The small half of the first compound gear in a servo's gearbox. Heights count from the upper face of the brass wheel that it is joined to.

- Brass wheel: 1.2 mm thick with a 3.00 mm bore; the joint passes 22 mN m at stall.
- Drives a 48-tooth brass wheel at 4:1, module 0.3 and shift -0.4, on an axis 9.0 mm away, with teeth from 0.3 to 1.8.
- Turns on a fixed hardened pin of 2.00 mm, greased, at about 3,300 rpm.
- Another gear on the same pin ends at 1.95 above. Below the brass wheel, a fixed brass face at -1.3 carries the gear.
- 100,000 a year, in a sealed housing.

A 4:1 ratio on 9 mm centres gives twelve teeth, each working four times as often as those of the brass wheel. I make them in toughened 42CrMo4, hobbed on a turned blank. They are shifted out by 0.4, which avoids undercut and matches the wheel's shift.

The toothed part is 1.9 mm high, so it covers the whole mating face and stays 0.05 short of the gear above. Below it, a stub of 3.02 mm is pressed into the brass wheel, with the teeth as its shoulder. It is 1.25 mm long and so stands 0.05 out: steel, not the wheel, rubs on the fixed face.

The stub's wall is only 0.5 mm, and the press closes its bore a little. I therefore ream the bore to 2.03 mm, so that it still turns freely on the pin. A phosphate coat holds grease there, since steel runs on steel. The interference of 0.02 mm presses the joint with at least 170 MPa, where the brass begins to yield at its bore. Over the 0.9 mm between the wheel's lead-ins, at a friction of 0.1, that holds 0.1 x 170 x π x 3² / 2 x 0.9 = 216 mN m, about ten times the 22 asked. Scatter in the two diameters takes from this, so its grip is still to be tested.

CAD program (FreeCAD, mm):

```python
"""First pinion."""

import math
import FreeCAD as App
import Part
from FreeCAD import Vector

edge_break = 0.15
stages = [(0.3, 10, 52), (0.3, 12, 48), (0.4, 10, 35), (0.5, 10, 33)]
shift, thinning, pressure_angle = 0.4, 0.015, 20  # pinions are shifted out and wheels in; each mesh has twice the thinning as backlash
centre_pin = (2, 13.8)
outer_pin = (1.5, 9.8)
gear_slip = 0.02
first_slip = 0.03
wheels = {1: dict(z=25.95, face=1.2, web=1.2, bore=3, tight=0.02), 2: dict(z=27.45, face=1.5, web=2, bore=3, tight=0.03), 3: dict(z=33.8, face=2.2, web=2.2, bore=4, tight=0.04)}
pinion_faces = {1: 1.9, 2: 3.7, 3: 4.45}
pinion_bores = {1: centre_pin[0] + first_slip, 2: outer_pin[0] + gear_slip, 3: centre_pin[0] + gear_slip}  # the first is wider, as its thin stub closes most in its wheel
nose_d, nose, stub_proud = 3, 0.25, 0.05  # the third pinion's nose stays inside the first pinion's roots, clear of the second wheel's tips


def tip_d(module, teeth, profile_shift):
    return module * (teeth + 2 + 2 * profile_shift)


def teeth_outline(module, teeth, profile_shift, z=0):
    """Involute spur teeth at height z, the first on +x."""
    alpha, pitch_r = math.radians(pressure_angle), module * teeth / 2
    base_r, tip_r = pitch_r * math.cos(alpha), tip_d(module, teeth, profile_shift) / 2
    root_r = tip_r - 2.25 * module
    start_r = max(base_r, root_r)

    def polar(r, turn):
        return Vector(r * math.cos(turn), r * math.sin(turn), z)

    def flank(tooth, side, r):
        roll = math.acos(min(base_r / r, 1))
        half = (math.pi / 2 + 2 * profile_shift * math.tan(alpha) - thinning / module) / teeth + math.tan(alpha) - alpha - math.tan(roll) + roll
        return polar(r, 2 * math.pi * tooth / teeth + side * half)

    edges = []
    for k in range(teeth):
        for side in (-1, 1):
            edges.append(Part.Arc(*(flank(k, side, r) for r in (start_r, (start_r + tip_r) / 2, tip_r))).toShape())
            if start_r > root_r:
                edges.append(Part.LineSegment(flank(k, side, root_r), flank(k, side, start_r)).toShape())
        edges.append(Part.Arc(flank(k, -1, tip_r), polar(tip_r, 2 * math.pi * k / teeth), flank(k, 1, tip_r)).toShape())
        edges.append(Part.Arc(flank(k, 1, root_r), polar(root_r, 2 * math.pi * (k + 0.5) / teeth), flank(k + 1, -1, root_r)).toShape())
    return Part.Face(Part.Wire(Part.sortEdges(edges)[0]))


def turned_section(points):
    """A half section (r, z), to be revolved about z."""
    corners = [Vector(r, 0, z) for r, z in points]
    return Part.Face(Part.makePolygon(corners + corners[:1]))


def bore_section(d, z0, z1):
    """A through bore with a lead-in at both ends."""
    return turned_section([(0, z0), (d / 2 + edge_break, z0), (d / 2, z0 + edge_break), (d / 2, z1 - edge_break), (d / 2 + edge_break, z1), (0, z1)])


def stub_length(number):
    return wheels[number]["web"] + stub_proud


def stub_d(number):
    return wheels[number]["bore"] + wheels[number]["tight"]


number = 1

(module, teeth, _), face, stub, stub_r = stages[number], pinion_faces[number], stub_length(number), stub_d(number) / 2
top = face + (nose if number == 3 else 0)
axis = Vector(0, 0, 1)

pinion = teeth_outline(module, teeth, shift).extrude(Vector(0, 0, face))
pinion = pinion.fuse(turned_section([(0, -stub), (stub_r - edge_break, -stub), (stub_r, edge_break - stub), (stub_r, 0), (0, 0)]).revolve(Vector(0, 0, 0), axis, 360))
if top > face:
    pinion = pinion.fuse(Part.makeCylinder(nose_d / 2, top))
pinion = pinion.cut(bore_section(pinion_bores[number], -stub, top).revolve(Vector(0, 0, 0), axis, 360))

result = pinion.removeSplitter()
Part.show(result)
```
